Please close the rear of a small tilting camera housing on a toy drone, 300,000 a year. The housing is an open ABS box. Its rim measures 19.8 × 14.6 mm with 3 mm corners, and its walls are 1.05 mm thick.

The tilt axis runs along the long side, 3.5 mm in front of the rim and at mid-height. The housing swings 90° about it, and the body's wall stands only 8.7 mm behind the axis. Nothing may rub there. The housing hangs between two ears, 0.05 mm from its short sides, which reach 4.7 mm behind the axis; the part must not stand out against them.

The camera's ribbon leaves to the rear, 2 mm above the centre, and needs a way at least 5 mm wide. The part carries no load beyond handling, and it is never opened again.

Swing clearance decides the shape. A square-edged plate 1 mm thick would reach √(4.5² + 7.3²) = 8.6 mm from the axis and pass the wall with about 0.1 mm to spare. I slope the edge by 25°, which brings the reach down to 8.2 mm and the gap to 0.5 mm.

It is moulded in ABS like the box, so the two can be glued for good; as it is never opened again, screws and their bosses would gain nothing. Two lips, 12 mm long and 1.2 mm high, drop inside the long walls with 0.1 mm of play and centre the plate between them while the glue sets. Alone, they would let it slide about 1.4 mm lengthwise either way before they met the box's corners, and the ears leave only 0.05 mm. So a lip stands inside each short wall too, 4 mm long and with the same height and play, and the plate is 19.5 mm long where the rim has 19.8 mm. Each end lies 0.15 mm inside the rim, and stays inside it with the 0.1 mm of play taken up.

The ribbon passes a slot of 6 × 2 mm, placed 1 to 3 mm above the centre. Every feature faces the opening direction, so a two-plate mould is enough.

CAD program (CadQuery, mm):

```python
"""Camera back. The origin lies on the tilt axis, at the middle of the housing; z points forward along the line of sight, y up."""

import math
import cadquery as cq

WALL = 1.0
SMALL_WALL = 1.05
DRAFT, RIB_DRAFT = 1.0, 0.6
SIDES = (1, -1)
CAMERA_SIZE = (19.8, 14.6, 3)
CAMERA_RIM = -3.5
LIP_HEIGHT = 1.2


def rectangle(width, height, corner):
    return cq.Sketch().rect(width, height).vertices().fillet(corner)


def ribs(points, width, height):
    """Drafted ribs on the rim, sized at their tips."""
    spread = 2 * LIP_HEIGHT * math.tan(math.radians(RIB_DRAFT))
    return (
        cq.Workplane("XY", origin=(0, 0, CAMERA_RIM))
        .pushPoints(points)
        .rect(width + spread, height + spread)
        .extrude(LIP_HEIGHT, taper=RIB_DRAFT)
    )


# the plate narrows toward the back
back = (
    cq.Workplane("YX", origin=(0, 0, CAMERA_RIM))
    .placeSketch(rectangle(CAMERA_SIZE[1], CAMERA_SIZE[0] - 0.3, CAMERA_SIZE[2]))  # shorter than the rim, to stay clear of the ears
    .extrude(WALL, taper=25)
)

x, y = CAMERA_SIZE[0] / 2 - SMALL_WALL - 0.1, CAMERA_SIZE[1] / 2 - SMALL_WALL - 0.1
back = back.union(ribs([(0, s * (y - SMALL_WALL / 2)) for s in SIDES], 12, SMALL_WALL))  # lips inside the long walls
back = back.union(ribs([(s * (x - SMALL_WALL / 2), 0) for s in SIDES], SMALL_WALL, 4))  # and inside the short walls

ribbon = (
    cq.Workplane("XY", origin=(0, 2, CAMERA_RIM - WALL))
    .placeSketch(rectangle(6, 2, 0.6))
    .extrude(WALL, taper=DRAFT)
)
back = back.cut(ribbon)  # for the ribbon

result = back
```
